This is the barrel of the single-acting cylinder that lifts a 1500 kg pallet truck's forks by 95 mm, at up to 110 bar. Heights count from its lower end. A steel base, to be joined permanently and tightly, enters 6 mm with a 49.8 mm spigot. Above it a 23 mm long piston with a 50 mm lip seal travels, its top reaching 124 mm, where it stops against the gland with the full 21.6 kN. The gland seats on the upper end at 150 mm and has an M55 × 1.5 thread, 11 mm long. The seal goes in from above and must not be cut; air over the piston has to escape. The barrel stands in a deck slot 68 mm wide. Yearly need: 300.

The seal fixes a 50 mm bore, honed so that the lip lasts. Outside, 60 mm leaves 4 mm a side in the slot and a 5 mm wall. Hoop stress at 110 bar is 11 × 50 / (2 × 5) = 55 MPa. S355 carries that easily and welds to the base, so the barrel is turned from it.

The upper end is shaped by the seal's way in. The M55 thread is wider than the seal, which passes it untouched. Below the thread come a 4 mm relief for the tool and a cone of 14° from 53 to 50 mm, which squeezes the lip in gently.

The relief is also the thinnest section, 60 over 55.4 mm. At the end stop it carries 21,600 / 417 = 52 MPa. A 2.5 mm vent opens there, above the seal's travel, so the lip never crosses its edge.

The lower end is shaped by its weld to the base. A 1 mm chamfer would leave a weld about 1 mm deep, which carries 21,600 / (π × 59 × 1) = 117 MPa at each end stop and, with its open root, may crack after some 60,000 of them. The chamfer is therefore 4 mm, which brings the weld down to 21,600 / (π × 56 × 4) = 31 MPa. A weld's life goes with the inverse cube of its stress, so this one lasts some 60,000 × (117 / 31)³ = 3 million end stops. Of the 5 mm wall, 1 mm stays flat to seat on the base.

The model, in build123d:

```python
"""Cylinder tube. Its lower end lies at z = 16, so z is the height over that end plus 16."""

import math
from build123d import *

BARREL_D = 60
BARREL_BORE = 50
BARREL_Z = (16, 166)
GLAND_THREAD, SEAL_CONE = (55, 1.5), (53, 6)  # the seal passes clear of the thread, and enters the bore by a cone of 14 degrees
UP = (Align.CENTER, Align.CENTER, Align.MIN)
X, Y, Z = Vector(1, 0, 0), Vector(0, 1, 0), Vector(0, 0, 1)
CUT = Mode.SUBTRACT


def outline(*corners):
    """A face through corners (x, y); a third number rounds that corner, or chamfers it if negative."""
    points, ends = [Vector(c[0], c[1]) for c in corners], []
    for k, (corner, p) in enumerate(zip(corners, points)):
        size = corner[2] if len(corner) > 2 else 0
        a, b = (points[k - 1] - p).normalized(), (points[(k + 1) % len(points)] - p).normalized()
        half = math.radians(a.get_angle(b)) / 2
        back = size / math.tan(half) if size > 0 else -size
        crown = p + (a + b).normalized() * (size / math.sin(half) - size) if size > 0 else None
        ends.append((p + a * back, crown, p + b * back))
    edges = []
    for (start, crown, end), following in zip(ends, ends[1:] + ends[:1]):
        if crown is not None:
            edges.append(Edge.make_three_point_arc(start, crown, end))
        elif (end - start).length > 1e-6:
            edges.append(Edge.make_line(start, end))
        if (following[0] - end).length > 1e-6:
            edges.append(Edge.make_line(end, following[0]))
    return upward(edges)


def upward(edges):
    face = Face(Wire(edges))
    return face if face.normal_at().Z > 0 else -face


def facing(at, way, x=None):
    """A place whose z points along way."""
    way = Vector(way).normalized()
    return Location(Plane(tuple(at), x_dir=x or (Y if abs(way.X) > 0.999 else X - way * way.X), z_dir=way))


def rod(d, length, *starts, way=Z, mode=Mode.ADD):
    with Locations(*[facing((*p, 0)[:3], way) for p in starts or [(0, 0, 0)]]):
        Cylinder(d / 2, length, align=UP, mode=mode)


def bore(d, depth, *mouths, way=Z):
    rod(d, depth, *mouths, way=way, mode=CUT)


def lathe(*corners, mode=Mode.ADD):
    """Revolves corners (radius, z) about z."""
    revolve(Plane.XZ * outline(*corners), Axis.Z, mode=mode)


(low, high), r, (mouth, cone) = BARREL_Z, GLAND_THREAD[0] / 2, SEAL_CONE
with BuildPart() as p:  # thread, relief, cone and bore; the chamfer of 4 at the lower end takes the base's weld
    lathe((BARREL_BORE / 2, low), (BARREL_D / 2, low, -4), (BARREL_D / 2, high, -0.5), (r, high), (r, high - 15), (r + 0.2, high - 15), (r + 0.2, high - 19), (mouth / 2, high - 19), (BARREL_BORE / 2, high - 19 - cone))
    bore(2.5, BARREL_D, (0, 0, high - 17), way=Y)  # vents the room over the piston; it opens in the relief, which the seal doesn't touch

result = p.part
```
